At the tip of each of a welding positioner's two arms sits a bearing housing for the tilting cradle. The arm's two 6 mm side walls end in arcs of 140.4 mm diameter that hold it from below and behind over 138°. Their inner faces lie 62 mm to each side of the housing's middle. Two flanged bushes, 90 mm across and 40 mm deep, go in from the ends, and their flanges must seat 146 mm apart. The housing takes up to 40 kN, mostly downward, as the cradle tilts at 0.37 rpm. Both housings must end up on one line, though the arms move when welded. Grease has to reach both bushes from one fitting on the front. There is spatter all round. 60 housings a year.

The housing is welded to thin plate, so it is S355, turned from hollow bar. Its ends are 140 mm across to sit in the arms' arcs. Each arc gives about 169 mm of seam, and the weight presses the hub into them, so 40 kN asks little of the welds.

Bore and end faces keep stock until the arms are welded. Then both hubs are bored to 90 mm about one line and faced to 146 mm. Boring first would leave the pins to bind.

The middle swells to 190 mm, with a rounded 228 mm bead between two grooves. From there a cone runs down to each end. The grease nipple's M8 thread stands square on one cone. Its drilling slopes inward and meets the bore 2 mm from the middle, in the 66 mm gap between the bushes, so one nipple feeds both.

The model, in CadQuery:

```python
"""Trunnion hub."""

import math
import cadquery as cq

HUB_HALF, HUB_END_D, HUB_D, HUB_CONE, HUB_GROOVE, BEAD_D, BEAD_HALF, BEAD_ROUND = 73, 140, 190, (30, 60), (6, 8), 228, 17, 12
BUSH_D = 90
NIPPLE_ON_HUB = 38
NIPPLE_THREAD = 10
NIPPLE_BORE = 70

GROOVE_D = HUB_D - 2 * HUB_GROOVE[1]

# Outline (diameter, z) of the upper half, from the bead to the chamfered bore
HUB_SIDE = [
    (BEAD_D, BEAD_HALF),
    (GROOVE_D, BEAD_HALF),
    (GROOVE_D, BEAD_HALF + HUB_GROOVE[0]),
    (HUB_D, BEAD_HALF + HUB_GROOVE[0]),
    (HUB_D, HUB_CONE[0]),
    (HUB_END_D, HUB_CONE[1]),
    (HUB_END_D, HUB_HALF - 2),
    (HUB_END_D - 4, HUB_HALF),
    (BUSH_D + 2, HUB_HALF),
    (BUSH_D, HUB_HALF - 1),
]
CONE_SLOPE = math.atan2((HUB_D - HUB_END_D) / 2, HUB_CONE[1] - HUB_CONE[0])
NIPPLE_SEAT = (HUB_D / 2 - (NIPPLE_ON_HUB - HUB_CONE[0]) * math.tan(CONE_SLOPE), 0, NIPPLE_ON_HUB)
NIPPLE_WAY = (-math.cos(CONE_SLOPE), 0, -math.sin(CONE_SLOPE))

outline = [(d, -z) for d, z in HUB_SIDE[::-1]] + HUB_SIDE
hub = (
    cq.Workplane("XZ")
    .polyline([(d / 2, z) for d, z in outline])
    .close()
    .revolve(360, (0, 0, 0), (0, 1, 0))
    .edges(cq.selectors.RadiusNthSelector(-1))
    .fillet(BEAD_ROUND)
)

# Grease nipple: threaded seat square to the cone, drilled through to the bore
seat = cq.Workplane(cq.Plane(origin=NIPPLE_SEAT, xDir=(0, 1, 0), normal=NIPPLE_WAY))
thread = seat.workplane(offset=-2).circle(8 / 2).extrude(NIPPLE_THREAD + 2)
drill = seat.circle(6.8 / 2).extrude(NIPPLE_BORE)

result = hub.cut(thread).cut(drill)
```
